Between the end plates of an 80 mm square servo motor, this housing section holds the steel stator against 8.36 N m and carries off its heat, with the iron at up to 103 °C. From its front face, a 75.96 mm spigot enters 3.5 mm, the stator, 76.09 mm outside, lies from 8.5 to 52.5 mm, and a 73.46 mm spigot enters 2 mm from the rear face at 65.5 mm. Seen from the rear (x right, y up), four M4 screws pass at 42.5 mm radius, 31.6° and each 90° on; M6 bolt heads, 10 mm wide, pass the corners at 45 mm radius; a 2.5 mm pin at 38.5 mm and 15° starts 17.5 mm deep in the rear face; that face also takes M2 screws at x -16 and 19, y 35.4, and an M3 earth screw at 40.2 mm and 149.5°; two M2 screws enter the top at x -9 and 12, 62.5 mm back; 60,000 a year.

Bolt heads and stator leave 2 mm between them at the corners, so draft has no place here. I saw the part from an extruded 6063-T6 section, whose corner grooves of 6.5 mm radius leave a 1.46 mm wall and 0.5 mm beside each head.

The bore is 76 mm H6 and is shrunk onto the stator, which holds the torque and gives the heat a tight metal path. At 103 °C the aluminium outgrows the steel by 0.07 mm of the 0.09 mm fit (11e-6 x 83 x 76). That is little to spare, and H6 can take another 0.019 mm, which leaves 0.002 mm: a hot frame at that limit may not hold the torque by its grip. The pin backs it up: 8.36 N m at 38.5 mm is 217 N, or 64 MPa on the 0.75 x 4.5 mm where it bears on the stator, which steel carries easily.

At 52.5 mm the bore steps in to 73.5 mm. The shoulder stops the stator, and the lip behind it centres the rear spigot. The pin's hole is reamed from the rear and runs on past the shoulder, so that the pin reaches 4.5 mm along the stator. Bore and end faces stay bare for the fit and for earthing.

CAD program (FreeCAD, mm):

```python
"""Frame, with its front face at z = 0 and z pointing to the rear.

A size that ends in _AT counts from the motor's flange face, 12.5 in front of that.
"""

import math
import FreeCAD as App
import Part
from FreeCAD import Vector

SQUARE = 80
LOBE = 26  # from the middle of a flat to the wall of the corner groove
BOLT_GROOVE_R = 6.5  # in flange and frame, where the groove clears the head of an M6 mounting bolt by 0.5
LOBE_R = 1.5
FRAME_AT = 12.5
BRACKET_AT = 78
LEAD_IN = 0.4
TIE_R, TIE_ANGLE = 42.5, 31.6
TIE_HOLE = 4.5
FRAME_LENGTH = BRACKET_AT - FRAME_AT
STATOR_SEAT_D = 76
FRAME_LIP_D = 73.5
PLUG_SCREW_AT, PLUG_SCREW_PITCH = 75, 21  # M2, for the power plug
PLUG_THREAD, PLUG_THREAD_DEEP = 2, 2.8
DOWEL_D = 2.5
DOWEL_DEEP = 17.5
DOWEL_R = 38.5
DOWEL_DRILL, REAM_RUN_OUT = 2.4, 0.6
EARTH_R = 40.2
EARTH_ANGLE = 149.5
EARTH_SCREW_LENGTH = 8
M3 = 3
TEETH, STACK_AT, STACK = 12, 21, 44  # the die stacks each tooth to its length within 0.25, and leaves out or adds a sheet to suit
STACK_END = STACK_AT + STACK
HALF_PITCH = 180 / TEETH
POWER_X = 1.5
POWER_SCREW_PITCH = 35
POWER_SCREW_Y = 35.4
POWER_SCREW_LENGTH = 8
M2 = 2
POWER_EAR_T = 4.5
TERMINAL_T = 0.8


def polar(r, angle):
    return r * math.cos(math.radians(angle)), r * math.sin(math.radians(angle))


def quartered(x, y):
    """A point and its three repeats round the square."""
    return [(x, y), (-y, x), (-x, -y), (y, -x)]


TIE_POINTS = quartered(*polar(TIE_R, TIE_ANGLE))
EARTH_POINT = polar(EARTH_R, EARTH_ANGLE)
DOWEL_POINT = polar(DOWEL_R, HALF_PITCH)
POWER_SCREW_POINTS = [(POWER_X + side * POWER_SCREW_PITCH / 2, POWER_SCREW_Y) for side in (-1, 1)]
POWER_THREAD_DEEP, EARTH_THREAD_DEEP = POWER_SCREW_LENGTH - POWER_EAR_T + 1, EARTH_SCREW_LENGTH - TERMINAL_T
PLUG_SCREW_XS = [POWER_X - PLUG_SCREW_PITCH / 2, POWER_X + PLUG_SCREW_PITCH / 2]


def polygon_face(points):
    return Part.Face(Part.makePolygon(points + points[:1]))


def half_section(*points):
    """A face of (radius, z) points, to revolve about z."""
    return polygon_face([Vector(r, 0, z) for r, z in points])


def rear_holes(points, d, depth):
    """Cylinders that go down from the rear face."""
    return [Part.makeCylinder(d / 2, depth, Vector(x, y, FRAME_LENGTH), Vector(0, 0, -1)) for x, y in points]


def body():
    """The square with a groove in each corner."""
    half = SQUARE / 2
    points = []
    for corner in zip(quartered(half, LOBE), quartered(LOBE, LOBE), quartered(LOBE, half)):
        points += [Vector(x, y, 0) for x, y in corner]
    block = polygon_face(points).extrude(Vector(0, 0, FRAME_LENGTH))

    def upright_edges(shape, outer):
        edges = []
        for e in shape.Edges:
            c = e.CenterOfMass
            if e.BoundBox.ZLength > FRAME_LENGTH / 2 and (max(abs(c.x), abs(c.y)) > half - 0.01) == outer:
                edges.append(e)
        return edges

    block = block.makeFillet(BOLT_GROOVE_R, upright_edges(block, False))
    return block.makeFillet(LOBE_R, upright_edges(block, True))


seat, lip, shoulder = STATOR_SEAT_D / 2, FRAME_LIP_D / 2, STACK_END - FRAME_AT
frame = body()
frame = frame.cut(rear_holes(TIE_POINTS, TIE_HOLE, FRAME_LENGTH))
# the stator's seat ends at a shoulder; the lip behind it centres the bracket
bore = half_section(
    (0, 0), (seat + LEAD_IN, 0), (seat, LEAD_IN), (seat, shoulder), (lip, shoulder),
    (lip, FRAME_LENGTH - LEAD_IN), (lip + LEAD_IN, FRAME_LENGTH), (0, FRAME_LENGTH))
frame = frame.cut(bore.revolve(Vector(0, 0, 0), Vector(0, 0, 1), 360))
frame = frame.cut([
    Part.makeCylinder(PLUG_THREAD / 2, PLUG_THREAD_DEEP,
                      Vector(x, SQUARE / 2, PLUG_SCREW_AT - FRAME_AT), Vector(0, -1, 0))
    for x in PLUG_SCREW_XS])
# in the bare rear face: the dowel's hole, which runs on past the shoulder, and threads for power socket and earth
frame = frame.cut(rear_holes([DOWEL_POINT], DOWEL_DRILL, DOWEL_DEEP + REAM_RUN_OUT))
frame = frame.cut(rear_holes([DOWEL_POINT], DOWEL_D, DOWEL_DEEP))
frame = frame.cut(rear_holes(POWER_SCREW_POINTS, M2, POWER_THREAD_DEEP))
frame = frame.cut(rear_holes([EARTH_POINT], M3, EARTH_THREAD_DEEP))

result = frame
Part.show(result)
```
